- Beside each end of a transformer's sloping vent lip, a gap leads down to live taps. This part makes it a blind pocket, against hands and dropped objects.
- This hand fits where the side wall is on the right, seen from outside the cover. Datum: wall's inner face, cover's inner face (depth 0), floor.
- Wall: M6 studs with 7 mm collars at depth 113.5 mm, 675 and 745 mm high.
- Lip: ends 42.75 mm from the wall; its underside rises at 45° from 665 mm at depth 0 to 768 mm at depth 103 mm.
- Corner flange: reaches 41 mm from the wall; inner face at depth 2 mm.
- Lid underside: 811.5 mm. Grille end: from depth 103.5 mm, 17.75 mm from the wall.
- Wall's top flange: reaches 14 mm from the wall; underside at 809.5 mm.
- Core clamp: from depth 106.5 mm, 18.75 mm from the wall, up to 716 mm.
- Removed before the core is lifted out.
- Indoors; 800 a year.

One folded sheet can close the gap from behind, below and beside. It is 1.5 mm DC01, laser cut, given three bends and powder coated.

- **Back:** it stands 98.5 mm behind the cover, which leaves 3.5 mm to the grille and 6.5 mm to the core clamp. It ends 4.5 mm under the lid and 2.5 mm under the wall's top flange.
- **Cheek:** it stands 45 mm from the wall, just past the end of the lip. Its upper edge follows the lip at 45°, 3 mm lower, so the cover can be fitted without touching it.
- **Floor:** it lies 645 mm up and stops anything over 5 mm thick that drops past the lip. A washer on edge can still slip through the slots along its front and back, as it can through the grille's 8 mm slots. Without it, the pocket would open onto the taps.
- **Fixing flange:** 27 mm deep and turned away from the pocket, so the nuts sit outside it. Its 8 mm holes pass over the studs' 7 mm collars, and the flange lies flat on the wall.

Above the cheek, the back is cut narrower to leave 3 mm beside the lip.

CAD program (CadQuery, mm):

```python
"""Mirrored vent baffle."""

import math
import cadquery as cq

WIDTH = 533
DEPTH = 381
SKIN_T = 1.5  # lid, covers, baffles and grille; every fold has an inside radius of its sheet's thickness
FRAME_T = 2  # sides and bottom screen
LID_PLAY = 0.25
CASE_X = WIDTH / 2 - SKIN_T - LID_PLAY
CASE_Y = DEPTH / 2 - 2 * SKIN_T
RELIEF = 5  # the cheek's sloping edge levels off this far in front of the back
LID_RELIEF = 3.5  # back and floor stop this short of the corner between them
LIP_W, LIP_Z, LIP_ANGLE = 440, 665, 45
BAFFLE_Y, BAFFLE_Z, BAFFLE_W, BAFFLE_H = 89, 645, 45, 162  # back, floor and size of the pocket at each end of a lip
BAFFLE_GAP, BAFFLE_FLANGE, BAFFLE_STUD_AT, BAFFLE_STUD_Z = 3, 27, 15, (30, 100)
SCREW_HOLE = 8


def make_vent_baffle():
    """A blind pocket beside the open end of a lip, which keeps hands and dropped things off the taps.

    Origin on the side's wall, at the foot of the pocket's back; the cover lies toward -y, and toward +y in the mirrored result.
    """
    length, cheek = CASE_Y - FRAME_T - BAFFLE_GAP - BAFFLE_Y, BAFFLE_W + SKIN_T
    slope = math.tan(math.radians(LIP_ANGLE))
    low = LIP_Z - BAFFLE_Z - BAFFLE_GAP + (FRAME_T + BAFFLE_GAP) * slope
    high = low + (length - RELIEF) * slope
    near = cq.selectors.NearestToPointSelector

    # flange, back and cheek
    mid_z = (LID_RELIEF + BAFFLE_H) / 2
    walls = (
        cq.Workplane("XY", origin=(0, 0, LID_RELIEF))
        .polyline([
            (0, BAFFLE_FLANGE), (0, 0), (BAFFLE_W, 0), (BAFFLE_W, -length),
            (cheek, -length), (cheek, SKIN_T), (SKIN_T, SKIN_T), (SKIN_T, BAFFLE_FLANGE),
        ])
        .close()
        .extrude(BAFFLE_H - LID_RELIEF)
        .edges(near((SKIN_T, SKIN_T, mid_z)) + near((BAFFLE_W, 0, mid_z)))
        .fillet(SKIN_T)
        .edges(near((0, 0, mid_z)) + near((cheek, SKIN_T, mid_z)))
        .fillet(2 * SKIN_T)
    )

    # floor, folded up into the cheek
    mid_y = -(LID_RELIEF + length) / 2
    floor = (
        cq.Workplane("XZ", origin=(0, -LID_RELIEF, 0))
        .polyline([
            (SKIN_T, 0), (cheek, 0), (cheek, LID_RELIEF),
            (BAFFLE_W, LID_RELIEF), (BAFFLE_W, SKIN_T), (SKIN_T, SKIN_T),
        ])
        .close()
        .extrude(length - LID_RELIEF)
        .edges(near((BAFFLE_W, mid_y, SKIN_T)))
        .fillet(SKIN_T)
        .edges(near((cheek, mid_y, 0)))
        .fillet(2 * SKIN_T)
    )

    # room for the lip
    lip_room = (
        cq.Workplane("YZ", origin=(CASE_X - FRAME_T - LIP_W / 2 - BAFFLE_GAP, 0, 0))
        .polyline([(-length, low), (-RELIEF, high), (RELIEF, high), (RELIEF, BAFFLE_H), (-length, BAFFLE_H)])
        .close()
        .extrude(BAFFLE_W)
    )
    stud_holes = (
        cq.Workplane("YZ")
        .pushPoints([(BAFFLE_STUD_AT, z) for z in BAFFLE_STUD_Z])
        .circle(SCREW_HOLE / 2)
        .extrude(SKIN_T)
    )
    return walls.union(floor).cut(lip_room).cut(stud_holes)


result = make_vent_baffle().mirror("XZ")
```
